- Carries the tyre of a driven toy wheel, and lets a child peg blocks to the wheel. Visible from outside.
- Measured outward along the axle from the fixed mount's face:
  - shaft: hexagon 3.9 mm across flats, from a shoulder at 1.9 to a tip at 16.5 mm; the shoulder is 4.4 mm across at its end and widens at 45° to 5 mm at 1.6 mm;
  - fixed bearing collar round the shaft: 7.4 mm across, out to 1.2 mm;
  - tyre: 8 mm wide, centred at 5.6 mm, 36.1 mm bore when relaxed, with a groove 1.6 mm wide and 0.4 mm deep in the middle of its bore;
  - a building bar lies at 9.6 mm and outward. Its two pegs point inward, 16 mm apart on a line 8 mm from the axis, each 3.25 mm long, 4.6 mm across and 4.76 over two gripping ribs.
- 2.5 N of weight and up to 0.07 N·m of drive.
- A six-year-old pushes it on and pulls it off, many times.
- 80,000 a year.

The hub is an ABS cup, 8 mm wide with a closed 1.6 mm outer face, moulded with a straight pull. It clears the mount by 1.6 mm and the bearing collar by 0.4 mm.

The rim is 37 mm across, so the tyre is stretched by 2.5% and grips. A bead 0.4 mm high fills the tyre's groove and keeps it from walking off.

The hexagon bore is 3.96 mm across flats: the flats guide and drive. Two short ribs in the middle stand 3.84 mm apart and do the gripping. A slot beside them lets the bore give, so hand force is enough. Both mouths have a lead-in; the inner one, 5.1 mm wide, also takes in the last 0.3 mm of the shaft's shoulder, on which the hub stops.

Four 4.7 mm peg holes stand at ±8 mm in both directions. The bar can therefore go on any of four sides, and the ribs of its pegs are 0.06 mm tight. Each hole has its own boss through the full width, which keeps the walls thin.

The part in CadQuery (millimetres):

```python
"""Wheel hub. The closed outer face looks to -z; z = 0 is the middle of its width, 5.6 mm outward from the mount's face."""

import math
import cadquery as cq

P = 8  # hole pitch
DRAFT = 1
HOLE_D = 4.7
LEAD_IN = 0.2
LEAD_IN_DEPTH = 0.4
PEG_L = 3.25
RIB_RAMP = 0.5
HEX_BORE_AF = 3.96
HEX_RIB_AF, HEX_RIB_W, HEX_RIB_L = 3.84, 0.8, 2
RELIEF_L, RELIEF_W, HEX_LEAD = 6.3, 1, 0.9  # the slot that lets the hexagon bore give, and the depth of its lead-in
SPROCKET_BOSS_D = 8.8
TYRE_W = 8
HUB_D, HUB_WALL, HUB_BEAD, HUB_BEAD_W, HUB_BOSS_D = 37, 1.6, 0.4, 1.6, 7.6

half = TYRE_W / 2
floor = HUB_WALL - half
slope = math.tan(math.radians(DRAFT))


def boss(d, root, tip):
    """A round boss from z = root up to z = tip, where it is d across."""
    height = tip - root
    return cq.Solid.makeCone(d / 2 + height * slope, d / 2, height, cq.Vector(0, 0, root))


def at_corners(shape):
    return cq.Workplane("XY").rarray(2 * P, 2 * P, 2, 2).eachpoint(lambda loc: shape.moved(loc))


def bore(length, d=HOLE_D, lead=LEAD_IN):
    """A peg hole about z = 0: from each mouth a lead-in and a straight seat, then draft down to where the two core pins meet."""
    top = length / 2
    seat_end = top - PEG_L
    waist = d / 2 - seat_end * math.tan(math.radians(2 * DRAFT))
    return (
        cq.Workplane("XZ")
        .polyline([
            (0, 0),
            (waist, 0),
            (d / 2, seat_end),
            (d / 2, top - LEAD_IN_DEPTH),
            (d / 2 + lead, top),
            (0, top),
        ])
        .close()
        .revolve(360, (0, 0), (0, 1))
        .mirror("XY", union=True)
    )


def hex_bore(length):
    """The hub's hexagon bore about z = 0, with its two gripping ribs on y, its slot and a lead-in at both mouths."""
    top = length / 2
    rib = (
        cq.Workplane("YZ")
        .polyline([
            (HEX_RIB_AF / 2, 0),
            (HEX_BORE_AF / 2, 0),
            (HEX_BORE_AF / 2, HEX_RIB_L / 2 + RIB_RAMP),
            (HEX_RIB_AF / 2, HEX_RIB_L / 2),
        ])
        .close()
        .extrude(HEX_RIB_W / 2, both=True)
    )
    lead_in = cq.Solid.makeCone(
        HEX_BORE_AF / 2 - 0.1, HOLE_D / 2 + LEAD_IN, HEX_LEAD, cq.Vector(0, 0, top - HEX_LEAD)
    )
    slot = cq.Workplane("YX", origin=(0, 0, top)).rect(RELIEF_W, RELIEF_L).extrude(top, taper=DRAFT)
    return (
        cq.Workplane("XY")
        .polygon(6, HEX_BORE_AF / math.cos(math.radians(30)))
        .extrude(top)
        .cut(rib)
        .cut(rib.mirror("XZ"))
        .union(cq.Workplane(obj=lead_in))
        .union(slot)
        .mirror("XY", union=True)
    )


bead_z = HUB_BEAD_W / 2
bead_r = HUB_D / 2 + HUB_BEAD
bead_root_r = HUB_D / 2 + (half - bead_z) * slope
cavity_r = HUB_D / 2 - HUB_WALL

result = (
    cq.Workplane("XZ")
    .polyline([
        (0, -half),
        (HUB_D / 2, -half),
        (bead_root_r, -bead_z),
        (bead_r, -bead_z),
        (bead_r + bead_z * slope, 0),
        (bead_r, bead_z),
        (bead_root_r, bead_z),
        (HUB_D / 2, half),
        (cavity_r + (half - floor) * slope, half),
        (cavity_r, floor),
        (0, floor),
    ])
    .close()
    .revolve(360, (0, 0), (0, 1))
    .union(cq.Workplane(obj=boss(SPROCKET_BOSS_D, floor, half)))
    .union(at_corners(boss(HUB_BOSS_D, floor, half)))
    .cut(at_corners(bore(TYRE_W).val()))
    .cut(hex_bore(TYRE_W))
)
```
